Where a serving robot's right arm leaves its torso, a raised seat should close the view between the two. The torso's flank is double-curved, about 148 mm from the centreline at the shoulder's axis and falling away toward the front and the top. The shoulder's axis runs straight out sideways. A fixed hub, 48 mm across, passes along it, and the arm's own 60 mm wide cover ends 164 mm from the centreline. The arm is tilted a few degrees when the tray is levelled, so the two covers must not rub. It bears no load beyond knocks and wiping, and 100 are made a year.

The back must follow a double-curved flank, and at 100 a year a tool for that is not worth making. Sintered PA12 takes the shape straight from the torso's surface, less 0.1 mm for glue, and is then filled and painted white.

The outer face is an oval, 104 mm wide and 136 mm high, set 8 mm below the shoulder's axis. It lies 163 mm from the centreline, which leaves 1 mm to the arm's cover, so the arm can be tilted without scratching paint. A 50 mm hole passes the hub with 1 mm all round.

The rim is rounded to 9 mm. Behind it the side wall is 9 mm thick and the face 3 mm, so the rounding never thins the corner below 3 mm, and the thick wall gives the glue a broad edge on the torso. The middle is hollow.

CAD program (build123d, mm):

```python
"""Right shoulder boss."""

import functools
import math
from bisect import bisect
from itertools import accumulate
from build123d import *

FRONT = -1
WALL = 3  # the boss's face
DRAFT = 3
BOND = 0.1  # glue line
WAIST_Z = 445
TORSO_ROWS = [(365, 176.5, -160, 158, 3.8, 3.8, 0, 0), (450, 176.5, -160, 180, 3.8, 3.8, 0, 0), (520, 173, -164, 181, 4.1, 3.8, 0, 1),
              (600, 167, -167, 181, 4.4, 3.8, 0, 3), (720, 160, -162, 179, 4.8, 3.8, 0, 6), (850, 156, -147, 177, 5.2, 3.9, 1, 10),
              (930, 154, -131, 176, 5.4, 4, 3, 13), (995, 152, -112, 174, 5.5, 4, 6, 15), (1030, 150, -92, 172, 5.5, 4, 7, 15),
              (1052, 143, -60, 167, 5.5, 4, 6, 15), (1063, 131, -20, 159, 5.5, 4, 5, 15), (1066, 114, 15, 145, 5.5, 4, 5, 15)]
SEAM_LEAN = 11.5  # the seam between the halves runs up and back from the waist
SHOULDER_Y = 21
SHOULDER_Z = 975
BOSS_X, BOSS_SIZE, BOSS_DROP = 163, (104, 136), 8
HUB_D = 48


def sin(angle):
    return math.sin(math.radians(angle))


def cos(angle):
    return math.cos(math.radians(angle))


def tan(angle):
    return math.tan(math.radians(angle))


def even(rows, count):
    """Rows at even steps, on curves that pass through the given ones and never overshoot them."""
    steps = [math.hypot(b[0] - a[0], max(abs(v - u) for u, v in zip(a[1:3], b[1:3]))) for a, b in zip(rows, rows[1:])]
    rates = [[(v - u) / h for u, v in zip(a, b)] for a, b, h in zip(rows, rows[1:], steps)]
    slopes = [rates[0], *([2 * p * q / (p + q) if p * q > 0 else 0 for p, q in zip(a, b)] for a, b in zip(rates, rates[1:])), rates[-1]]
    run, out = [0, *accumulate(steps)], []
    for i in range(count):
        s = i * run[-1] / (count - 1)
        k = min(bisect(run, s), len(steps)) - 1
        t, h = (s - run[k]) / steps[k], steps[k]
        out.append([(1 + 2 * t) * (1 - t) ** 2 * a + t * (1 - t) ** 2 * h * p + t * t * (3 - 2 * t) * b + t * t * (t - 1) * h * q
                    for a, b, p, q in zip(rows[k], rows[k + 1], slopes[k], slopes[k + 1])])
    return out


def arch(side, z, half_width, depth, fullness, seam_y=0, fall=0, count=26):
    """Points at even steps round one half of a shell, from seam to seam and one step past each."""
    fine = []
    for k in range(241):
        c, s = cos(0.75 * k), sin(0.75 * k)
        r = (abs(c) ** fullness + abs(s) ** fullness) ** (-1 / fullness)
        out = depth * r * s
        fine.append(Vector(side * (half_width - out * tan(DRAFT)) * r * c, seam_y + side * out, z - out * tan(fall)))
    run = [0, *accumulate((b - a).length for a, b in zip(fine, fine[1:]))]
    spots = [(bisect(run, s := run[-1] * k / count) - 1, s) for k in range(1, count)]
    ring = [fine[0], *(fine[i] + (fine[i + 1] - fine[i]) * ((s - run[i]) / (run[i + 1] - run[i])) for i, s in spots), fine[-1]]
    return [2 * ring[0] - ring[1], *ring, 2 * ring[-1] - ring[-2]]


def skin(rings, inset, capped=False):
    """A smooth solid through rings of points, its surface inset square to itself. capped: the last ring is a closed end of the shell."""
    wires, last = [], len(rings) - 1
    for i, ring in enumerate(rings):
        below, above, end = rings[max(i - 1, 0)], rings[min(i + 1, last)], len(ring) - 1
        points = [p - (ring[min(k + 1, end)] - ring[max(k - 1, 0)]).cross(above[k] - below[k]).normalized() * inset for k, p in enumerate(ring)]
        if i in (0, last):
            up = (ring[end // 2] - ring[0]).cross(ring[end] - ring[0]).normalized()
            flat = Plane(ring[0] - up * inset if capped and i else points[end // 2], z_dir=up)
            points = [p.project_to_plane(flat) for p in points]
        wires.append(Wire([Edge.make_spline(points, parameters=list(range(end + 1))), Edge.make_line(points[-1], points[0])]))
    return Solid.make_loft(wires)


@functools.cache
def torso_skin(side, inset):
    rings = []
    for z, half_width, front, back, n_front, n_back, fall_front, fall_back in even(TORSO_ROWS, 46):
        seam_y = (z - WAIST_Z) * tan(SEAM_LEAN)
        depth, fullness, fall = (seam_y - front, n_front, fall_front) if side == FRONT else (back - seam_y, n_back, fall_back)
        rings.append(arch(side, z, half_width, depth, fullness, seam_y, fall, 22))
    return skin(rings, inset, capped=True)


def shoulder_boss():
    with BuildPart() as boss:
        with BuildSketch(Plane.YZ.offset(BOSS_X)), Locations((SHOULDER_Y, SHOULDER_Z - BOSS_DROP)):
            Ellipse(BOSS_SIZE[0] / 2, BOSS_SIZE[1] / 2)
        extrude(amount=-45)
        fillet(boss.faces().sort_by(Axis.X)[-1].edges(), 9)
        with BuildSketch(Plane.YZ.offset(BOSS_X - WALL)), Locations((SHOULDER_Y, SHOULDER_Z - BOSS_DROP)):
            Ellipse(BOSS_SIZE[0] / 2 - 9, BOSS_SIZE[1] / 2 - 9)
        extrude(amount=-45, mode=Mode.SUBTRACT)
        with BuildSketch(Plane.YZ.offset(BOSS_X)), Locations((SHOULDER_Y, SHOULDER_Z)):
            Circle(HUB_D / 2 + 1)
        extrude(amount=-2 * WALL, mode=Mode.SUBTRACT)
        add(torso_skin(FRONT, -BOND), mode=Mode.SUBTRACT)
    return boss.part


part = shoulder_boss()

with BuildPart() as other:
    add(part)
    mirror(about=Plane.YZ, mode=Mode.REPLACE)

result = other.part
```
